The batteries of an outdoor robot are lifted out through its lid, and this cover closes the opening. Crews stack hose on it, up to 200 kg spread out.

Datum: the middle of the opening, which is 650 x 610 clear with corners of radius 30. The 6 mm lid has twelve M6 threads round it, 12 outside the edge: at x = ±337, y = ±287 and ±96; and at y = ±317, x = ±112. A foam gasket covers a rim 24 wide; it is squeezed to 1.6 over washers at the screws. Left and right of the opening, the deck carries the lid from 50 outside the edge; in front and behind, the lid spans 750 with nothing under it. Two bow handles with M6 threads 120 apart go on top, each foot on a bonded sealing washer, with screws from below.

One or two people must lift the cover, tilt it and draw it out under a rail. It may sag a little under load but must stay tight against hose water. We need 30 a year.

A flat plate does this if it is stiff enough. I take the 200 kg as 5 kPa on an edge-supported plate. At 4 mm, steel then sees about 36 MPa and sags 2.5 mm in the middle; at 3 mm it would sag some 6 mm and pull harder on the gasket. That is with four firm edges, and the lid gives under the front and rear ones. With no help from those two, the cover would span 650 from side to side and bend with 0.005 x 650² / 8 = 264 N mm per mm of width: about 100 MPa, and a sag of some 10 mm. The truth lies between. Mild steel yields at 235 MPa, so it holds either way, but count on more than 2.5 mm of sag, and try the gasket with a hose while the 200 kg lie on the cover. Ribs would allow thinner sheet, but they need welding and hold water.

So it is one piece of 4 mm mild steel, laser cut, 698 x 658, to cover the gasket's whole rim. It weighs about 14 kg, which two people lift easily. The twelve holes are 7 mm, loose enough for a lid that has been cut and tapped on its own.

The handles sit near the left and right edges, 580 apart, so two people can each take one. Powder coat protects it, since it isn't welded to anything.

CAD program (FreeCAD, mm):

```python
"""Battery hatch."""

import math
import FreeCAD as App
import Part
from FreeCAD import Vector

CLEAR = {3: 3.4, 4: 4.5, 5: 5.5, 6: 6.6, 8: 9, 10: 11, 12: 13.5, 16: 17.5}  # ISO 273 medium holes
OPENING_R = 30
HATCH_T = 4
LID_LAP = 24
LID_SCREW_LAP = 12
LID_SCREW_PITCH = 250
BATTERY_HATCH = (650, 610)
HANDLE_X = 290
HANDLE_SCREWS = 120


def grid(across, along):
    return [(i * across / 2, j * along / 2) for i in (-1, 1) for j in (-1, 1)]


def rim_screws(opening, pitch=LID_SCREW_PITCH):
    """Screws round an opening, evenly spaced along its sides and its ends."""
    x, y = opening[0] / 2 + LID_SCREW_LAP, opening[1] / 2 + LID_SCREW_LAP
    run = y - OPENING_R
    along, across = math.ceil(2 * run / pitch), math.ceil(2 * x / pitch)
    return [(s * x, run * (2 * k / along - 1)) for s in (-1, 1) for k in range(along + 1)] + [(x * (2 * k / across - 1), s * y) for s in (-1, 1) for k in range(1, across)]


COVER_HOLE = 7  # M6, ISO 273 coarse


def cover(opening, thickness, hole=COVER_HOLE, pitch=LID_SCREW_PITCH):
    width, length = opening[0] + 2 * LID_LAP, opening[1] + 2 * LID_LAP
    plate = Part.makeBox(width, length, thickness, Vector(-width / 2, -length / 2, 0))
    corners = [e for e in plate.Edges if abs(e.CenterOfMass.z - thickness / 2) < 1e-6]
    plate = plate.makeFillet(OPENING_R + LID_LAP, corners)
    return plate.cut([Part.makeCylinder(hole / 2, thickness + 2, Vector(x, y, -1)) for x, y in rim_screws(opening, pitch)])


opening = BATTERY_HATCH

hatch = cover(opening, HATCH_T)
hatch = hatch.cut([Part.makeCylinder(CLEAR[6] / 2, HATCH_T + 2, Vector(x, y, -1)) for x, y in grid(2 * HANDLE_X, HANDLE_SCREWS)])

result = hatch
Part.show(result)
```
